The end covers of a robot, formed from 3 mm ABS, must be held at the top without a screw through their visible surface. A small bracket does this at two places on each cover, so 800 are needed a year. Take the deck's top face and end edge as datum. The roof's underside lies 8 mm above the deck, and an M4 screw comes down through the roof into a thread in the deck, 30 mm in from the edge. The inside of the cover starts 11 mm beyond the edge at the roof's level, and falls away outward at 34 degrees. The covers carry no parcel load, only their own weight and knocks, in a dry hall.

An existing roof screw can do the work if the bracket reaches under it. The cleat has a tab that fills the 8 mm between deck and roof, so one screw clamps roof, cleat and deck, and the roof isn't bent down.

From the tab it runs out past the deck's edge and ends in a slope that follows the inside of the cover. That slope is 34 mm long and 10 mm wide, which gives 340 mm² to bond. The cleat is ABS like the cover, so one adhesive suits both sides of the joint.

Its whole shape lies in one outline, so I cut it from 10 mm plate. Only the 4.5 mm screw hole runs across the plate, and it is drilled afterwards. It leaves 2.7 mm of material on each side, enough because the screw presses on the tab and doesn't pull at it.

The model, in CadQuery:

```python
"""Cleat. Bonded under the brow, the sloping top of an end cover (nose or tail); its tab lies on the deck.
x runs outward from the robot's middle and y up from the floor: the deck's end edge lies at x = 200, its top face at y = 186."""

import math
import cadquery as cq

CLEAR = {3: 3.4, 4: 4.5, 5: 5.5, 6: 6.6, 8: 9}  # clearance holes, ISO 273
ROOF_Z = 197
WALL = 3
RAKE = 17.5
SEAM_X = 150  # where the seam plane, in which the cover's open end lies, meets the floor
BROW = 0.59  # fall of the cover's top per mm out from the seam plane
ROOF_SCREW_END = (170, 55)
RIB_T, RIB_TAB = 10, 10  # the cleat's thickness, and from the screw's axis to the tab's tip
PLATE = 4
DECK_Z, DECK_SIZE = 182, (400, 340)
DECK_TOP = DECK_Z + PLATE


def sin(degrees):
    return math.sin(math.radians(degrees))


def cos(degrees):
    return math.cos(math.radians(degrees))


def seam_x(z):
    return SEAM_X + z * sin(RAKE) / cos(RAKE)


brow_run = (1 - BROW * sin(RAKE)) / cos(RAKE)  # level run of the brow while it falls by BROW
brow_length = math.hypot(brow_run, BROW)
inside = (seam_x(ROOF_Z) - WALL * BROW / brow_length, ROOF_Z - WALL * brow_run / brow_length)


def under(z):
    """The point at height z on the brow's underside."""
    return (inside[0] + (inside[1] - z) * brow_run / BROW, z)


tip, roof = ROOF_SCREW_END[0] - RIB_TAB, ROOF_Z - WALL
cleat = (
    cq.Workplane("XY")
    .polyline([
        (tip, DECK_TOP),
        (DECK_SIZE[0] / 2 + 3, DECK_TOP),
        (under(175)[0] - 5, 168),
        under(175),
        under(roof),
        (tip, roof),
    ])
    .close()
    .extrude(RIB_T)
    .copyWorkplane(cq.Workplane("ZX", origin=(ROOF_SCREW_END[0], roof, RIB_T / 2)))
    .hole(CLEAR[4], roof - DECK_TOP)
)

result = cleat
```
